Opposite its inlet, a cryopump's vacuum vessel is closed by a plate that carries the refrigerator and three ports. Positions are from the centre of its outer face, with x towards the drive motor.

- Shell: 304, 305 mm outside, 301 mm bore, ending 3 mm below the outer face.
- Refrigerator: 120 mm spigot through the plate, flange on the outer face. It must come off again. Twelve M4 screws on a 144 mm circle, the first on x, reach 5 mm into the plate.
- Its seal: FKM O-ring 120 x 2.5 mm round the spigot, squeezed 20 to 28%.
- Permanent gas-tight ports: 18 mm relief tube at (10, -126), 20 mm roughing pipe at (0, 119), 20 mm sensor port at (-122, 0).
- 1 bar outside, 1e-7 mbar or lower inside.
- 400 plates a year.

This is a 12 mm plate of 304, which welds to the shell and the ports. It is turned on a vertical lathe, then the ports and screw holes are milled.

The thickness comes from the screws. Their M4 holes are 8.6 mm deep with the drill's run-out, which leaves 3.4 mm of metal. No thread opens into the vacuum. A 10 mm plate would leave 1.4 mm.

Strength is ample. A solid plate as thin as the 10.1 mm under the O-ring would see 1.24 × 0.1 × 150² / 10.1² = 27 N/mm². The middle hole roughly doubles that, and 304 yields at about 200.

The O-ring needs no full groove. It lies in a recess 126.8 mm across and 1.9 mm deep, and the refrigerator's spigot forms the inner wall. The squeeze is 24%.

At the rim a 300.8 mm spigot centres the plate in the shell, and a 3 mm lip rests on the shell's end.

The model, in CadQuery:

```python
"""Base plate."""

import cadquery as cq

M4 = (4, 0.7)
SHELL_D = 305
SHELL_T = 2
SHELL_BORE = SHELL_D - 2 * SHELL_T
BASE_T = 12
BASE_LIP = 3
HEAD_SPIGOT = 120
HEAD_PCD = 144
HEAD_SCREWS = 12
SLIP = 0.1  # play: on the diameter of the holes, on the radius of the spigot in the shell
ELBOW_AT = (10, -126)
ELBOW_D = 18
PIPE_AT = (0, 119)
PIPE_D = 20
SENSOR_AT = (-122, 0)
SENSOR_SPIGOT = 20
GROOVE_W = 3.4
GROOVE_H = 1.9
BASE_TAP = 6.5


def tap_drill(thread):
    return round(thread[0] - thread[1], 1)


def tapped(wp, thread, depth):
    """Blind tapped holes at the points of wp, drilled three pitches deeper."""
    d, pitch = thread
    return wp.cboreHole(tap_drill(thread), d, depth, depth + 3 * pitch)


spigot = cq.Workplane("XY").circle(SHELL_BORE / 2 - SLIP).extrude(-BASE_T)
plate = (
    cq.Workplane("XY")
    .circle(SHELL_D / 2)
    .extrude(-BASE_LIP)
    .faces(">Z")
    .edges()
    .chamfer(1)
    .union(spigot)
)

top = plate.faces(">Z").workplane(origin=(0, 0, 0))
plate = (
    top.circle(HEAD_SPIGOT / 2 + GROOVE_W)
    .cutBlind(-GROOVE_H)  # O-ring of the cold head
    .pushPoints([(0, 0)])
    .hole(HEAD_SPIGOT + SLIP)
    .pushPoints([ELBOW_AT])
    .hole(ELBOW_D + SLIP)
    .pushPoints([PIPE_AT])
    .hole(PIPE_D + SLIP)
    .pushPoints([SENSOR_AT])
    .hole(SENSOR_SPIGOT + SLIP)
)
result = tapped(plate.polarArray(HEAD_PCD / 2, 0, 360, HEAD_SCREWS), M4, BASE_TAP)
```
